- Removable hood over the transformer terminals on the side of an outdoor breaker. It must keep rain off for decades and let water out below; gas-tightness isn't asked. 3,000 a year.
- Datum: the breaker's wall for depth, the underside of the fixed floor for height, the middle for width.
- Floor: 146 wide, reaching 66.5 out, 4 thick. Two M4 threads at ±12, 62 out, open downward.
- Two cable glands hang through it at ±46, 42 out; their hexagons are 30 across flats.
- Fixed roof: underside at 183.5. Its drip edges hang 9 lower, their inner faces at ±77.5 and 74 out. The hood goes in from below, behind them.
- Fitted and removed by one person, with only the two screws to undo.
- No load but its own weight and wind.

Rain runs down, so the hood needs no seal if every upper joint laps the right way. Its top edge goes up behind the roof's drip edges by 7 mm, with 1.5 to spare at each side and 3 in front. In height it ends at 181.5, 2 below the roof. An edge at 183.5 would lap by the full 9, but it would meet the roof just as the lip and the runners meet the floor, and the paint alone, or a roof welded a little low, would keep them off it.

One sheet makes the front and both sides, 152 wide and 71 deep. The underside stays open except for three small returns. A 44 wide lip at the front takes the two M4 screws from below. A runner at each side, 10 wide and between 10 and 30 from the wall, bears under the floor further back, so that the screws can't tip the hood. The runners end at ±66 and the glands' corners reach ±63.3, so both fit. Water leaves through the gaps round the floor.

It carries nothing, so 1.5 mm DC01 is enough; it is cut by laser and bends easily. Tumbling rounds the edges, and powder coating then covers them, which matters most outdoors.

CAD program (CadQuery, mm):

```python
"""Side box hood.

x runs across from the middle, y up from the underside of the lip, which lies 1.5 below the floor's underside, and z out from the wall.
"""

import cadquery as cq

BOTH = (-1, 1)
WALL = 3
COVER_W = 400
SIDE_BOX_X = -271
SIDE_BOX_Y = (-394, -242)
SIDE_BOX_Z = (173, 361)
SIDE_BOX_T = 1.5
HOOD_RUNNER = (10, 10, 30)
ROOF_PLAY = 2  # from the top edge to the roof, for paint and welding
SIDE_BOX = (SIDE_BOX_Y[1] - SIDE_BOX_Y[0], SIDE_BOX_Z[1] - SIDE_BOX_Z[0], -SIDE_BOX_X - COVER_W / 2)  # wide, high, deep
SIDE_SCREWS = [(s * 12, 62) for s in BOTH]
CLEARANCE = {4: 4.5, 5: 5.5, 6: 6.6, 8: 9, 10: 11, 16: 18}  # holes for screws, ISO 273 medium, but for M16, where that is 17.5


def block(x, y, z, at, edges, radius):
    """A block centred on x, from the given y and z up, with some edges rounded."""
    return (
        cq.Workplane("XY", origin=(0, *at))
        .box(x, y, z, centered=(True, False, False))
        .edges(edges)
        .fillet(radius)
    )


# the inside radius of the bends is the thickness
(wide, high, deep), (runner, start, end), t = SIDE_BOX, HOOD_RUNNER, SIDE_BOX_T
length = high - WALL - 2 * t - ROOF_PLAY
hood = block(wide, length, deep, (2 * t, 0), "|Y and >Z", 2 * t).cut(
    block(wide - 2 * t, length, deep - t, (2 * t, 0), "|Y and >Z", t)
)

# lip for the screws
lip = block(44, 20, 16, (0, deep - 16), "|X and <Y and >Z", 2 * t).cut(
    block(44, 20 - t, 16 - t, (t, deep - 16), "|X and <Y and >Z", t)
)

# runners under the floor
runners = (
    block(wide, high / 2, end - start, (0, start), "|Z and <Y", 2 * t)
    .cut(block(wide - 2 * t, high, end - start, (t, start), "|Z and <Y", t))
    .cut(
        cq.Workplane("XY", origin=(0, 0, start))
        .box(wide - 2 * runner, high, end - start, centered=(True, False, False))
    )
)

screws = cq.Workplane("XZ").pushPoints(SIDE_SCREWS).circle(CLEARANCE[4] / 2).extrude(-t)

result = hood.union(lip).union(runners).cut(screws)
```
